3,200 a year are needed of the finger that carries sacks in a palletizing gripper. Sixteen of them, eight from each side, reach under one sack of up to 60 kg.

Seen from the side, with the origin at the finger's outer lower corner:
- It must reach 185 mm inward under the sack.
- Two rails lie against its outer face, with their middles 74 and 182 mm up. M6 screws come through them from outside, and nothing may stand out on the sack's side beyond the screw's end.
- It dips between conveyor rollers of 50 mm diameter at 83 mm pitch, and needs at least 5 mm on each side.
- Up to 100 N at the tip, when a sack lands unevenly.
- It rubs on woven sacks of salt and cement all day, and may neither rust nor shed paint.

Rollers 50 mm thick at 83 mm pitch leave gaps of 33 mm, so a bar 20 mm wide passes with 6.5 mm on each side. Stainless steel needs no paint that sacks would rub off. The grade is 316: the commoner 304 pits and rusts under damp salt, so it would miss the need. 316 resists salt much better and yields at about the same stress.

The finger is one L bent from 20 × 10 flat bar. A bend has no weld to crack at the corner, where the load is highest. Its inside radius is 10 mm, equal to the bar's thickness. At the tip 100 N acts 180 mm from the upright: 18 N m. The weakest section is at the lower thread, where (20 - 6) × 10² / 6 = 233 mm³, less 29 mm³ for the rounded edges, leaves 204 mm³. That gives 88 MPa, under half the yield of 205 MPa.

The upright is 192 mm tall, enough to back the upper rail's screw. Both M6 threads are cut straight through the 10 mm bar, so there are no nuts on the sack's side.

Sharp edges, above all those of the tip, would catch in the woven sacks as it slides under them. So all the bar's edges are rounded to 3 mm. Along the bar 1 mm would do, but with one size a single cutter rounds them all before the bar is bent. The rails still lie on a flat 14 mm wide.

CAD program (FreeCAD, mm):

```python
"""Tine: the finger. Its outer lower corner, the brief's origin, is at x = 50, y = -296; y points up, and the sack lies toward -x."""

import math
import FreeCAD as App
import Part
from FreeCAD import Vector

WEST = Vector(-1, 0, 0)

TINE_BAR = (20, 10)  # stainless steel 316: 304 would rust under damp salt
TINE_OUT = 50
TINE_TOP = -104
TINE_BOTTOM = -296
TINE_TIP = -135
TINE_BEND = 15
TINE_EDGE = 3  # rounds every edge, so that none catches in a woven sack
RAILS = (-114, -222)

width, thickness = TINE_BAR
low = -width / 2
inner = TINE_BEND - thickness / 2
outer = TINE_BEND + thickness / 2
cx, cy = TINE_OUT - outer, TINE_BOTTOM + outer  # centre of the bend
s = math.sqrt(0.5)

p1 = Vector(TINE_TIP, TINE_BOTTOM, low)
p2 = Vector(cx, TINE_BOTTOM, low)
p3 = Vector(TINE_OUT, cy, low)
p4 = Vector(TINE_OUT, TINE_TOP, low)
p5 = Vector(TINE_OUT - thickness, TINE_TOP, low)
p6 = Vector(TINE_OUT - thickness, cy, low)
p7 = Vector(cx, TINE_BOTTOM + thickness, low)
p8 = Vector(TINE_TIP, TINE_BOTTOM + thickness, low)

profile = Part.Wire([
    Part.LineSegment(p1, p2).toShape(),
    Part.Arc(p2, Vector(cx + outer * s, cy - outer * s, low), p3).toShape(),
    Part.LineSegment(p3, p4).toShape(),
    Part.LineSegment(p4, p5).toShape(),
    Part.LineSegment(p5, p6).toShape(),
    Part.Arc(p6, Vector(cx + inner * s, cy - inner * s, low), p7).toShape(),
    Part.LineSegment(p7, p8).toShape(),
    Part.LineSegment(p8, p1).toShape(),
])
tine = Part.Face(profile).extrude(Vector(0, 0, width))

# every edge but those across the bar where the bend runs out smoothly
edges = [
    e for e in tine.Edges
    if abs(e.CenterOfMass.z) > width / 2 - 0.01
    or e.CenterOfMass.x < TINE_TIP + 0.01
    or e.CenterOfMass.y > TINE_TOP - 0.01
]
tine = tine.makeFillet(TINE_EDGE, edges)

tine_holes = [Part.makeCylinder(6 / 2, thickness + 2, Vector(TINE_OUT, y, 0), WEST) for y in RAILS]
for hole in tine_holes:
    tine = tine.cut(hole)

result = tine
Part.show(result)
```
